- Turns the first wrist joint of a painting robot through an external ring gear.
- Datum: z along the shaft, which lies 85.5 mm from the ring gear's axis.
- Ring gear: 96 teeth, module 1.5, 20°, z = 145 to 159; peak 200 N m.
- Two more ring gears, 147 mm across on the same axis, turn at z = 167 to 181 and 189 to 203. The shaft must pass them.
- Needle bearing 12 x 18 x 12 at z = 129 to 141.
- Ball bearing 17 x 30 x 7 at z = 207 to 214, then a 17 mm bore seal race to z = 227.
- Drive tube, bore 16, starts at z = 227; a 5 mm pin crosses it at z = 239.
- Up to 333 rpm, in grease.
- Yearly need: 400.

A centre distance of 85.5 mm with 96 teeth leaves 18 for the pinion. It takes 200 x 18/96 = 37.5 N m at peak, with 2.8 kN at the teeth. A separate pinion this small would have little wall over a key, so pinion and shaft are one piece.

It is turned from quenched and tempered 42CrMo4 and hobbed. Teeth and needle journal are hardened, and the journals ground. The teeth are 16 mm wide, 1 mm more than the ring gear at each end.

The other ring gears limit the shaft to less than 24 mm across. A 20 mm body passes them with 2 mm to spare. Bearings on both sides of the pinion keep the tooth force from tilting it.

Behind the 17 mm journal, a 15.9 mm spigot enters the drive tube for 24 mm, and the cross pin carries the torque.

The model, in build123d:

```python
"""Roll pinion shaft."""

import math
from collections import namedtuple
from types import SimpleNamespace as Sizes
from build123d import *

TIGHT = 0.02
BACKLASH = 0.12
CONE = Sizes(nose=62, front=71, back=207, flange=12, small=91, large=120, screws=(8, 216, 6), nose_screws=(8, 163, 5), plugs=((135, -45), (135, 135)), dowels=112, extra_screws=56)
SPUR = Sizes(module=1.5, ring=96, pinion=18, shaft_gear=28, motor_gear=30, gearbox=8, spread=25, first=141, step=22, width=14, motor_ways=(124, 171, 206), backlash=0.05)
SHAFT_BEARING = (17, 30, 7)
NEEDLES = (12, 18, 12)
SEAL_RACE = (17, 22, 13)
SHAFT = Sizes(d=17, body=20, tube=22, bore=16, spigot=24, collar=10, pin=5, pin_length=22, gear=(12, 13, 24), hub=27, nose=23, end_float=1.5, tail=9, end_play=0.4)


def sin(degrees):
    return math.sin(math.radians(degrees))


def cos(degrees):
    return math.cos(math.radians(degrees))


def tan(degrees):
    return math.tan(math.radians(degrees))


def polar(radius, degrees):
    return radius * cos(degrees), radius * sin(degrees)


UP = (0, 0, 1)
AHEAD = (1, 0, 0)
Cut = namedtuple("Cut", "kind mouths out d depth lead above pitch point", defaults=(0, 0, 0, 140))


def hole(mouths, out, d, depth, above=0):
    return Cut("hole", mouths, out, d, depth, above=above)


def facing(mouth, out):
    return Plane(mouth, z_dir=out).location


def chamfered(profile):
    """A closed (r, z) profile in which a third number chamfers that corner."""
    points = []
    for k, corner in enumerate(profile):
        if len(corner) == 2:
            points.append(corner)
            continue
        for other in (profile[k - 1], profile[(k + 1) % len(profile)]):
            share = corner[2] / math.dist(corner[:2], other[:2])
            points.append((corner[0] + (other[0] - corner[0]) * share, corner[1] + (other[1] - corner[1]) * share))
    return points


def outline(*corners):
    """A polygon in which a third number rounds that corner."""
    area = sum(a[0] * b[1] - b[0] * a[1] for a, b in zip(corners, corners[1:] + corners[:1]))
    with BuildSketch() as sketch:
        Polygon(*[c[:2] for c in (corners if area > 0 else corners[::-1])], align=None)
        for x, y, radius in (c for c in corners if len(c) == 3):
            fillet(sketch.vertices().sort_by_distance((x, y, 0))[0], radius)
    return sketch.sketch


def half_section(profile):
    return Plane.XZ * outline(*chamfered(profile))


def turned(profile):
    with BuildPart() as piece:
        revolve(half_section(profile), Axis.Z)
    return piece.part


def cut_profile(cut):
    r, top = cut.d / 2, cut.above
    mouth = [(r + cut.lead + top, top), (r, -cut.lead)] if cut.lead else [(r, top)]
    if cut.kind in ("spot", "recess", "seat"):
        return [(0, top), *mouth, (r, -cut.depth), (0, -cut.depth)]
    core, depth = r - cut.pitch / 2, cut.depth + (cut.kind == "reamed")
    tap_hole = [(core, -depth), (core, -depth - 2 * cut.pitch)] if cut.pitch else []
    return [(0, top), *mouth, (r, -depth), *tap_hole, (0, -depth - 2 * cut.pitch - core / tan(cut.point / 2))]


def machine(cuts):
    """Takes the holes and seats out of the part that is being built."""
    for cut in cuts.values():
        tool = turned(cut_profile(cut))
        with Locations(*[facing(p, cut.out) for p in cut.mouths]):
            add(tool, mode=Mode.SUBTRACT)


def level(z):
    return Plane.XY.offset(z)


def half_tooth(radius, module, teeth, backlash):
    """Half the angle, in degrees, that a 20 degree involute tooth takes at that radius."""
    pitch = module * teeth / 2
    pressure = math.acos(min(1, pitch * cos(20) / radius))
    return math.degrees((math.pi * module / 2 - backlash) / (2 * pitch) + tan(20) - math.radians(20) - math.tan(pressure) + pressure)


def tip_radius(module, teeth):
    return module * (teeth / 2 + 1)


def tooth_gaps(module, teeth, backlash):
    """The gaps of a spur gear that has a tooth on +x."""
    tip = tip_radius(module, teeth) + 0.1
    root = module * (teeth / 2 - 1.25)
    low = max(root, module * teeth / 2 * cos(20))
    low = low if low > root + 0.2 else root
    flank = [(r, half_tooth(r, module, teeth, backlash)) for r in (low, (low + tip) / 2, tip)]
    step = 360 / teeth
    with BuildSketch() as gap:
        with BuildLine():
            ThreePointArc(*[polar(r, a) for r, a in flank])
            ThreePointArc(*[polar(r, step - a) for r, a in flank])
            Polyline(polar(*flank[2]), polar(tip + 1, step / 2), polar(tip, step - flank[2][1]))
            ThreePointArc(polar(root, flank[0][1]), polar(root, step / 2), polar(root, step - flank[0][1]))
            for a in (flank[0][1], step - flank[0][1]) if low > root else ():
                Line(polar(root, a), polar(low, a))
        make_face()
    return Sketch([Rot(0, 0, step * k) * gap.face() for k in range(teeth)])


def cut_teeth(module, teeth, z0, z1, backlash=BACKLASH):
    extrude(level(z0) * tooth_gaps(module, teeth, backlash), z1 - z0, dir=UP, mode=Mode.SUBTRACT)


TUBE_FRONT = CONE.back + SHAFT_BEARING[2] + SEAL_RACE[2]
SPIGOT, JOURNAL = (SHAFT.bore - 0.1) / 2, (SHAFT.d + TIGHT / 2) / 2  # radii; the journal is k5
RINGS = [(z, z + SPUR.width) for z in (SPUR.first + 4 + k * SPUR.step for k in range(3))]  # where the teeth of axes 4, 5 and 6 lie
PINIONS = [(z0 - 1, z1 + 1) for z0, z1 in RINGS]
PINION_SHAFT_CUTS = {"cross pin": hole([(SHAFT.bore / 2, 0, TUBE_FRONT + SHAFT.spigot / 2)], AHEAD, SHAFT.pin, SHAFT.bore + 1)}


def pinion_shaft_profile(k):
    (z0, z1), tip, body, nose, start = PINIONS[k], tip_radius(SPUR.module, SPUR.pinion), SHAFT.body / 2, NEEDLES[0] / 2, SPUR.first - NEEDLES[2]
    return [(0, start), (nose, start, 1), (nose, SPUR.first + 1.5), (body, SPUR.first + 1.5, 0.3), (body, z0, 0.6), (tip, z0, 0.6), (tip, z1, 0.6), (body, z1, 0.6), (body, CONE.back, 0.3),
            (JOURNAL, CONE.back), (JOURNAL, TUBE_FRONT), (SPIGOT, TUBE_FRONT), (SPIGOT, TUBE_FRONT + SHAFT.spigot, 1), (0, TUBE_FRONT + SHAFT.spigot)]


k = 0

with BuildPart() as shaft:
    revolve(half_section(pinion_shaft_profile(k)), Axis.Z)
    cut_teeth(SPUR.module, SPUR.pinion, *PINIONS[k], SPUR.backlash)
    machine(PINION_SHAFT_CUTS)

result = shaft.part
```
